We need the left side cover of a robot's tower, 600 a year. Datum: the floor midway between the drive wheels. Points are (distance aft, height) in mm.

- Front edge: leans back 9° through (−145, 586).
- Rear edge, against the rear panel: (0, 590), (50, 1150), (122, 1398), (149, 1498). The outside there is 250, 250, 295 and 291 from the middle.
- Below: an ABS hip cover, screwed down at 74, that ends at 586. A strip on it, 6 mm thick, reaches up to 632 behind this cover, and the lowest screw passes through a slot in it.
- Above: a shoulder moulding whose edge runs through (−30, 1428), (80, 1511) and (190, 1492).
- A light diffuser, 371 × 14 mm, shows through; its round ends are centred on (−42, 794) and (−4, 1149).
- M4 threads in the frame, in spring nuts that can slide 3 mm up or down: (12, 1434), (125, 1485), (−108, 622).
- The frame's front flange, 2 mm thick, runs 20 mm behind the front face and ends 224 from the middle. It has notches for clips at (−93, 780), (−60, 988) and (−27, 1195).

Hands lean on it with 50 N at (−45, 1030). It works from 5 to 35 °C and is fitted at 20 °C. It comes off sideways. We have no paint shop.

Over 900 mm tall but shallow and open to one side, this shape suits vacuum forming: 3 mm ABS, coloured through, drawn sideways, the way the cover also comes off. The router trims the edges and cuts the light's slot.

Heat sets the seams. The cover is about 922 mm tall and grows 922 × 85e-6 × 15 = 1.2 mm at 35 °C. The hip cover grows up towards it by 512 × 85e-6 × 15 = 0.65 mm. Together that is under 1.9 mm, and I leave 1.5 mm to the hip cover and 1 mm to the shoulder moulding, 2.5 mm in all. The countersunk heads can't shift in the cover, so the sliding nuts let it grow and settle between the two seams.

The side is gently bowed, but that alone doesn't carry a leaning hand. On its screws, 812 mm apart, with a second moment of area of about 600 mm⁴ at the hand, it would give 50 × 408² × 404² / (3 × 2200 × 600 × 812) = some 420 mm, which means that it would cave in against the frame. So three ABS forks, cemented inside after forming, grip the frame's flange and bottom in its notches. They are pieces of their own and aren't in this model. They leave 207 mm free. If the strip ahead of the light's slot, 50 mm wide and with 120 mm⁴, bore the hand alone, it would give 50 × 42² × 165² / (3 × 2200 × 120 × 207) = 15 mm, but after about 13 mm it rests on the flange's edge. Its bending stress is at most 6 × 50 × 42 × 165 / 207 / (50 × 3²) = some 22 MPa, well under the 40 MPa or so at which ABS yields, so it springs back.

The side flares towards the top to meet the shoulder, where it ends in two flat facets, so both upper screws sit square on a flat.

Three 5 mm holes are countersunk for M4 heads, which lie flush where people brush past. The slot for the diffuser is 15.4 × 372 mm, which leaves 0.7 mm along each side.

The model, in build123d:

```python
"""Left upper flank: the left side cover of the tower.

It is drawn from the brief's datum (x to the robot's left, y aft, z up), and then laid as on its forming tool:
the result's origin is 586 above the floor, its x looks aft, y up and z outward, tipped by 0.8 degrees.
The lower flank is the hip cover, the yoke is the shoulder moulding and the spine is the frame.
"""

from functools import cache
from math import cos, hypot, radians, sin, sqrt, tan
from build123d import *

WALL = 3
WAIST_GAP, YOKE_GAP = 1.5, 1  # the long flanks grow into these two seams
WAIST_Z = 586
LEAN, FRONT_Y = 9, -145  # the front face leans back; its place at the waist seam
KNEE_Z, KNEE_R, APRON = 497, 330, 29  # below the knee it sweeps out to the prow
SIDE_TILT = 0.8  # how an upper flank lies on its forming tool
HIP_BANDS = [
    [(-30, -30, -30, 235, -213, 241, 0, 2), (164, 164, 164, 267, -264, 252, 0, 2)],
    [(240, 221, 215, 277, -211, 254, 0, 1.9), (294, 296, 326, 289, -240, 256, -8, 1.9)],
    [(294, 296, 326, 289, -240, 256, -8, 1.9), (335, 345, 350, 277, -256, 250, -20, 2), (390, 400, 385, 266, -247, 244, -32, 2.05),
     (460, 462, 440, 257, -242, 246, -35, 2.15), (530, 530, 515, 252, -256, 256, -35, 2.35), (600, 600, 600, 251, -239, 266, -35, 2.4)],
]
FLANK_ROWS = [(570, 230, 249, 250, -2), (760, 235, 248, 251, 15), (1150, 235, 246, 250, 50), (1200, 235, 246, 252, 53), (1264, 238, 253, 264, 62),
              (1333, 247, 266, 281, 86), (1398, 259, 280, 295, 122), (1468, 273, 295, 310, 154), (1530, 285, 308, 323, 165)]
SHOULDER_Z = 1471
SHOULDER_DRAFT = 5.4
SHOULDER_ROWS = [(-13, 224, 1465, 1463, 111), (83, 283, 1537, 1497, 156), (185, 299, 1550, 1495, 162)]
YOKE_SEAM = [(-30, 1428), (80, 1511), (190, 1492)]
STRIP_ENDS, STRIP_W = ((-4, 1149), (-42, 794)), 14
SHOULDER_SCREWS_AT, WAIST_SCREW_AT = [(12, 1434), (125, 1485)], (-108, 622)  # y, z
SUNK_HEAD = 8.96
SUNK_CLEAR = 5
UP = Vector(0, 0, 1)


def outline(corners, plane=Plane.XY):
    """A face through corners (u, v) or (u, v, radius); a list among them is a spline."""
    ends = [(Vector(*c[0]), Vector(*c[-1])) if isinstance(c, list) else (Vector(*c[:2]),) * 2 for c in corners]
    runs = []
    for i, c in enumerate(corners):
        if isinstance(c, list):
            runs.append((*ends[i], Edge.make_spline([Vector(*p) for p in c])))
        elif len(c) > 2 and c[2]:
            p = ends[i][0]
            a, b = (ends[i - 1][1] - p).normalized(), (ends[(i + 1) % len(ends)][0] - p).normalized()
            half = radians(a.get_angle(b)) / 2
            start, end = p + a * (c[2] / tan(half)), p + b * (c[2] / tan(half))
            runs.append((start, end, Edge.make_three_point_arc(start, p + (a + b).normalized() * (c[2] / sin(half) - c[2]), end)))
        else:
            runs.append((*ends[i], None))
    edges = []
    for (_, end, edge), (start, _, _) in zip(runs, runs[1:] + runs[:1]):
        edges += [edge] * bool(edge) + ([Edge.make_line(end, start)] if (end - start).length > 1e-4 else [])
    face = Face(Wire(edges))
    return plane * (face if face.normal_at().Z > 0 else -face)


def both(half):
    """Corners with their mirror images about u = 0."""
    flip = lambda c: [flip(p) for p in c[::-1]] if isinstance(c, list) else (-c[0], *c[1:])
    return half + [flip(c) for c in half[::-1]]


def oblong(width, height, radius, plane=Plane.XY):
    return outline(both([(width / 2, -height / 2, radius), (width / 2, height / 2, radius)]), plane)


def prism(face, low=-700, high=700):
    return Solid.extrude(face.translate(face.normal_at() * low), face.normal_at() * (high - low))


def between(rows, at):
    """The row at a value of its first size, on curves that pass through the rows and never overshoot them."""
    rows = sorted(rows)
    rates = [[(v - u) / (b[0] - a[0]) for u, v in zip(a, b)] for a, b in zip(rows, rows[1:])]
    slopes = [rates[0], *([2 * p * q / (p + q) if p * q > 0 else 0 for p, q in zip(a, b)] for a, b in zip(rates, rates[1:])), rates[-1]]
    k = max(0, min(len(rows) - 2, sum(r[0] <= at for r in rows) - 1))
    h = rows[k + 1][0] - rows[k][0]
    t = (at - rows[k][0]) / h
    return [(1 + 2 * t) * (1 - t) ** 2 * a + t * (1 - t) ** 2 * h * p + t * t * (3 - 2 * t) * b + t * t * (t - 1) * h * q
            for a, b, p, q in zip(rows[k], rows[k + 1], slopes[k], slopes[k + 1])]


def steps(low, high, count):
    return [low + (high - low) * k / (count - 1) for k in range(count)]


def inset(ribs, wall):
    """Ribs that run anticlockwise, one above the other, moved level to lie a wall further in."""
    near = lambda items, k: items[min(k + 1, len(items) - 1)] - items[max(k - 1, 0)]
    normal = lambda i, j: near(ribs[i], j).cross(near([rib[j] for rib in ribs], i)).normalized()
    return [[p - Vector(n.X, n.Y, 0) * (wall / (1 - n.Z**2)) for j, p in enumerate(rib) for n in [normal(i, j)]] for i, rib in enumerate(ribs)]


def lofted(bands, behind=lambda rib: []):
    """A solid that is smooth within each band of ribs and creased between them; behind gives the corners that close a rib."""
    def wire(rib):
        back = [rib[-1], *behind(rib), rib[0]]
        return Wire([Edge.make_spline(rib, parameters=list(range(len(rib)))), *map(Edge.make_line, back, back[1:])])
    faces = [f for band in bands for f in Shell.make_loft([wire(rib) for rib in band]).faces()]
    return Solid(Shell([*faces, Face(wire(bands[0][0])), Face(wire(bands[-1][-1]))])).fix()


def spot(solid, point, way):
    """The plane that touches a solid where it is met coming in against way; its z looks out, its x is level."""
    way = Vector(way).normalized()
    at, normal = max(solid.find_intersection_points(Axis(point, way)), key=lambda hit: hit[0].dot(way))
    normal = normal if normal.dot(way) > 0 else -normal
    return Plane(at, UP.cross(normal), normal)


def front_y(z):
    """The front face at a height."""
    upper, lower = radians(LEAN), radians(APRON)
    knee, leg = FRONT_Y + (KNEE_Z - WAIST_Z) * tan(upper), KNEE_R * tan((lower - upper) / 2)
    if z >= KNEE_Z + leg * cos(upper) or z <= KNEE_Z - leg * cos(lower):
        return knee + (z - KNEE_Z) * tan(upper if z > KNEE_Z else lower)
    y0, z0 = knee + leg * sin(upper) - KNEE_R * cos(upper), KNEE_Z + leg * cos(upper) + KNEE_R * sin(upper)
    return y0 + sqrt(KNEE_R**2 - (z - z0) ** 2)


def hip_rib(z_front, z_side, z_rear, half, nose, tail, widest, full):
    points = []
    for turn in map(radians, steps(-84, 264, 41)):
        c, s = cos(turn), sin(turn)
        n = full if s < 0 else 2
        r = (abs(c) ** n + abs(s) ** n) ** (-1 / n)
        points.append(Vector(half * r * c, widest + r * s * (tail - widest if s > 0 else widest - nose), z_side + s * (z_rear - z_front) / 2 + s * s * ((z_rear + z_front) / 2 - z_side)))
    return points


@cache
def hips(wall=0, blunt=0):
    """The round base, from the skirt's hem to the waist; blunt draws its crease in."""
    *straight, flare = HIP_BANDS
    flare = [between([(r[1], *r) for r in flare], z)[1:] for z in steps(flare[0][1], flare[-1][1], 11)]
    skirt, cone, flare = [inset([hip_rib(*row) for row in band], wall) for band in (*straight, flare)]
    crease = [(a + b) / 2 - Vector(a.X, a.Y).normalized() * blunt for a, b in zip(cone[-1], flare[0])]
    return lofted([skirt, [skirt[-1], cone[0]], [cone[0], crease], [crease, *flare[1:]]])


def shoulder_half(row, z):
    return row[1] + (SHOULDER_Z - z) * tan(radians(SHOULDER_DRAFT))


def facets():
    """The two planes of a shoulder's side, front and rear."""
    corner = lambda row, z: Vector(shoulder_half(row, z), row[0], z)
    return [Plane(corner(a, 1400), UP.cross(n), n) for a, b in zip(SHOULDER_ROWS, SHOULDER_ROWS[1:])
            for n in [(corner(b, 1400) - corner(a, 1400)).cross(corner(a, 1500) - corner(a, 1400))]]


@cache
def flank(wall=0):
    """The side of the tower, which flares to the shoulder."""
    def rib(z, ahead, middle, aft, edge):
        y = FRONT_Y + (z - WAIST_Z) * tan(radians(LEAN))
        return [Vector(middle + t * (aft - ahead) / 2 + t * t * ((aft + ahead) / 2 - middle), y + (edge - y) * (t + 1) / 2, z) for t in steps(-1.4, 1.4, 8)]
    solid = lofted([inset([rib(*between(FLANK_ROWS, z)) for z in steps(FLANK_ROWS[0][0], FLANK_ROWS[-1][0], 29)], wall)],
                   lambda r: [Vector(150, r[-1].Y + 10, r[0].Z), Vector(150, r[0].Y - 10, r[0].Z)])
    for plane in facets():
        solid = solid.split(plane.offset(-wall), Keep.BOTTOM)
    return solid


def seam_z(y):
    (y0, z0), (y1, z1) = YOKE_SEAM[:2] if y < YOKE_SEAM[1][0] else YOKE_SEAM[1:]
    return z0 + (z1 - z0) * (y - y0) / (y1 - y0)


FLANK_TOP = (149, 1499)  # where the flank's rear edge meets the yoke


def upper_flank_line():
    low, high = WAIST_Z + WAIST_GAP, YOKE_SEAM[0][1] + 15
    rear = [(between(FLANK_ROWS, z)[4], z) for z in (low, 760, 950, 1100, 1200, 1264, 1300, 1333, 1365, 1398, 1430, 1462)]
    return outline([(front_y(low), low), rear, (FLANK_TOP[0], seam_z(FLANK_TOP[0]) - YOKE_GAP), (YOKE_SEAM[1][0], YOKE_SEAM[1][1] - YOKE_GAP),
                    (front_y(high), seam_z(front_y(high)) - YOKE_GAP)], Plane.YZ)


STRIP_LENGTH = round(hypot(*(a - b for a, b in zip(*STRIP_ENDS)))) + STRIP_W


def strip_slot():
    (y1, z1), (y0, z0) = STRIP_ENDS
    return oblong(STRIP_W + 1.4, STRIP_LENGTH + 1, STRIP_W / 2 + 0.7, Plane((0, (y0 + y1) / 2, (z0 + z1) / 2), (0, z1 - z0, y0 - y1), (1, 0, 0)))


def within(frames, places):
    return [frame * place for frame in frames for place in places]


def sunk(places, depth):
    return within(places, [Pos(0, 0, -depth)])


def flipped(plane):
    """The same plane on the other side of the robot."""
    other = lambda v: Vector(-v.X, v.Y, v.Z)
    return Plane(other(plane.origin), -other(plane.x_dir), other(plane.z_dir))


def sided(*planes):
    return [p.location for plane in planes for p in (plane, flipped(plane))]


def met(plane, point, way):
    """The plane, moved to where a line meets it."""
    point, way = Vector(point), Vector(way)
    return Plane(point + way * ((plane.origin - point).dot(plane.z_dir) / way.dot(plane.z_dir)), plane.x_dir, plane.z_dir)


def waist_tie():
    """A strip on the lower flank, through which the upper one's screw passes into the spine."""
    top = spot(flank(WALL), (0, *WAIST_SCREW_AT), (1, 0, 0))
    foot = spot(hips(WALL), (0, WAIST_SCREW_AT[0], WAIST_Z - 20), (1, 0, 0))
    along = (top.origin - foot.origin).normalized()
    across = along.cross(top.z_dir + foot.z_dir).normalized()
    return Plane(top.origin, across, across.cross(along)).offset(-0.35)


SHOULDER_SCREWS = sided(*(met(facet, (0, *at), (1, 0, 0)) for facet, at in zip(facets(), SHOULDER_SCREWS_AT)))
TIES = sided(waist_tie())
WAIST_SCREWS = sunk(TIES, -WALL - 0.4)
SIDE = Plane((0, 0, WAIST_Z), (0, 1, 0), (cos(radians(SIDE_TILT)), 0, sin(radians(SIDE_TILT))))


def countersink(places, d=SUNK_CLEAR, over=0.2):
    """Holes for sunk screws; the cone runs out so far above the head."""
    head = SUNK_HEAD / 2
    tool = Solid.revolve(outline([(0, -8), (d / 2, -8), (d / 2, d / 2 - head), (head + over, over), (0, over)], Plane.XZ), 360, Axis.Z)
    add([place * tool for place in places], mode=Mode.SUBTRACT)


def laid(part, plane):
    """A piece in the frame that it is drawn from."""
    with BuildPart() as piece:
        add(plane.location.inverse() * part)
    return piece.part


@cache
def make_left_upper_flank():
    with BuildPart() as shell:
        add(flank())
        add(prism(upper_flank_line(), 200, 400), mode=Mode.INTERSECT)
        add(flank(WALL), mode=Mode.SUBTRACT)
        add(prism(strip_slot()), mode=Mode.SUBTRACT)
        countersink([*SHOULDER_SCREWS[::2], WAIST_SCREWS[0]])
    return laid(shell.part, SIDE)


result = make_left_upper_flank()
```
